- Separates a laminated transformer core from the steel clamp on its front or back face.
- Datum: the underside of the core's bottom limb, at mid-length. The limb is 245 mm long and 45 mm high.
- Metal rivets with flush 12 mm heads run through the stack from face to face: three 22.5 mm up, and one 38 mm up above each bolt. All lie on the middle line of the flux, which turns up into a leg at each end of the limb. The two clamps are joined by a steel tray below the limb. The core gives 0.61 V for each turn round its full flux.
- The clamp covers the limb up to 42 mm. A coil bobbin stands on the limb at 45 mm and overhangs its faces.
- Two M8 bolts in 10 mm sleeves pass through, 100 mm to each side and 22.5 mm up. At 10 N m each pulls about 10/(0.2 × 0.008) = 6,250 N, spread by 20 mm washers. They must stay tight while the core hums.
- The coils beside it cut out at 130 °C.
- Two per heater, 1,000 a year.

If both clamps touched the core, a rivet, the clamps and the tray would form a closed loop round the lower half of the limb's flux. Half of 0.61 V would then drive a current through heavy steel. A sheet of insulation on each face breaks that loop.

The voltage is tiny, so 0.5 mm is enough. What matters more is that the sheet doesn't creep and let the bolts go slack. Glass-epoxy holds: under a 20 mm washer with a 10.5 mm hole, 6,250 N / 228 mm² = 27 MPa. It is routed from sheet, which needs no die.

The liner is as long as the limb. At 43 mm high it stays 1 mm inside the limb's upper and lower edges, yet stands 2 mm above the clamp's edge. The two 10.5 mm holes give the sleeves 0.5 mm of play.

The part in build123d (millimetres):

```python
"""Clamp liner. The origin is its centre, 22.5 mm above the underside of the limb."""

from build123d import *

POLE_X = 100
POLE_W = 45
CORE_L = 2 * POLE_X + POLE_W
CORE_BOLT_X = (-POLE_X, POLE_X)  # below the core's legs, where the iron is widest
CORE_HOLE = 10.5
LINER_T, LINER_H = 0.5, 43

with BuildPart() as liner:
    with BuildSketch(Plane.XZ):
        Rectangle(CORE_L, LINER_H)
        with Locations(*[(x, 0) for x in CORE_BOLT_X]):
            Circle(CORE_HOLE / 2, mode=Mode.SUBTRACT)
    extrude(amount=LINER_T / 2, both=True)

result = liner.part
```
